- Magnet of a spring-applied brake inside a servo motor: holds coil and springs, and pulls a steel armature across 0.25 mm to release.
- Datum: its seat on the rear bracket, distances forward; angles anticlockwise from the right, seen from the front.
- Bracket: hub 55.9 mm across and 13 mm long through the middle; three M5 screws from behind, on a 103 mm circle at 30° and every 120°.
- Friction pack in front, held by three M4 screws on the same circle at 90° and every 120°.
- Coil: 70.2 mm inside, 91.8 mm outside, 10.3 mm high, potted. Leads leave upward at 12 mm, 6 mm left of the middle.
- Six springs, 6.5 mm across, 90 N each at 11.75 mm length with the armature 0.25 mm off.
- Room: 115 mm across for the first 3 mm, then 122 mm; 18 mm long.
- Holding torque up to 16 N m.
- 20,000 a year.

The body is a flux path first, so I sinter it in a soft magnetic iron grade. The press forms the coil's groove and the spring pockets; the seat is then turned, the holes are drilled and tapped, and the poles are ground flat.

It is 114 mm across, 56 mm in the bore and 16.5 mm long. The groove, from 69 to 93 mm and 11.5 mm deep, leaves an inner pole of about 1,280 mm² and an outer one of about 3,090 mm². To balance 540 N of springs takes 1.1 mWb. Behind the groove 5 mm of iron remains, 1,080 mm² at its inner edge, so it runs at about 1 T there and leaves reserve for a stronger pull.

The springs share the screws' 103 mm circle in the wide outer pole, one every 60 degrees, with 1.5 mm of wall toward the coil. Their pockets are as deep as the groove. A 4 mm hole lets the leads out.

The part in build123d (millimetres):

```python
"""Brake body. The magnet: an inner and an outer pole round the coil's groove."""

import math
from build123d import *

Z_BRAKE_SEAT = -124
LEAD_IN = 0.5
BRAKE_D, BRAKE_BORE, BRAKE_L = 114, 56, 16.5
COIL_ID = 69
COIL_OD = 93
POCKET_DEPTH = 11.5
BRAKE_PCD, SPRINGS, SPRING_POCKET = 103, 6, 7
GUIDE_ANGLE, GUIDE_M, BRAKE_ANGLE, BRAKE_M = 90, 4, 30, 5
BRAKE_LEAD_SIDE = -6
Z_BRAKE_LEAD = -112
BRAKE_LEAD_HOLE = 4


def polar(radius, angle):
    return radius * math.cos(math.radians(angle)), radius * math.sin(math.radians(angle))


def circle_of(pcd, count, start):
    return [polar(pcd / 2, start + 360 * k / count) for k in range(count)]


def ring(outside, inside, length):
    with BuildPart() as part:
        with BuildSketch():
            Circle(outside / 2)
            Circle(inside / 2, mode=Mode.SUBTRACT)
        extrude(amount=length)
    return part.part


def brake_pockets():
    with BuildSketch() as pockets:
        Circle(COIL_OD / 2)
        Circle(COIL_ID / 2, mode=Mode.SUBTRACT)
        with PolarLocations(BRAKE_PCD / 2, SPRINGS):
            Circle(SPRING_POCKET / 2)
    return pockets.sketch


def brake_lead_hole():
    """The way out for the coil's leads, in the brake body's coordinates."""
    with BuildPart() as way:
        with BuildSketch(Plane.XZ.offset(-(COIL_ID + COIL_OD) / 4)), Locations((BRAKE_LEAD_SIDE, Z_BRAKE_LEAD - Z_BRAKE_SEAT)):
            Circle(BRAKE_LEAD_HOLE / 2)
        extrude(amount=-BRAKE_D / 2)
    return way.part


with BuildPart() as body:
    add(ring(BRAKE_D, BRAKE_BORE, BRAKE_L))
    chamfer(body.edges().filter_by(GeomType.CIRCLE).group_by(SortBy.RADIUS)[0].sort_by(Axis.Z)[0], LEAD_IN)
    extrude(brake_pockets().moved(Location((0, 0, BRAKE_L - POCKET_DEPTH))), amount=POCKET_DEPTH, dir=(0, 0, 1), mode=Mode.SUBTRACT)
    with Locations(circle_of(BRAKE_PCD, 3, GUIDE_ANGLE)):
        Hole(GUIDE_M / 2)
    with Locations(circle_of(BRAKE_PCD, 3, BRAKE_ANGLE)):
        Hole(BRAKE_M / 2)
    add(brake_lead_hole(), mode=Mode.SUBTRACT)

result = body.part
```
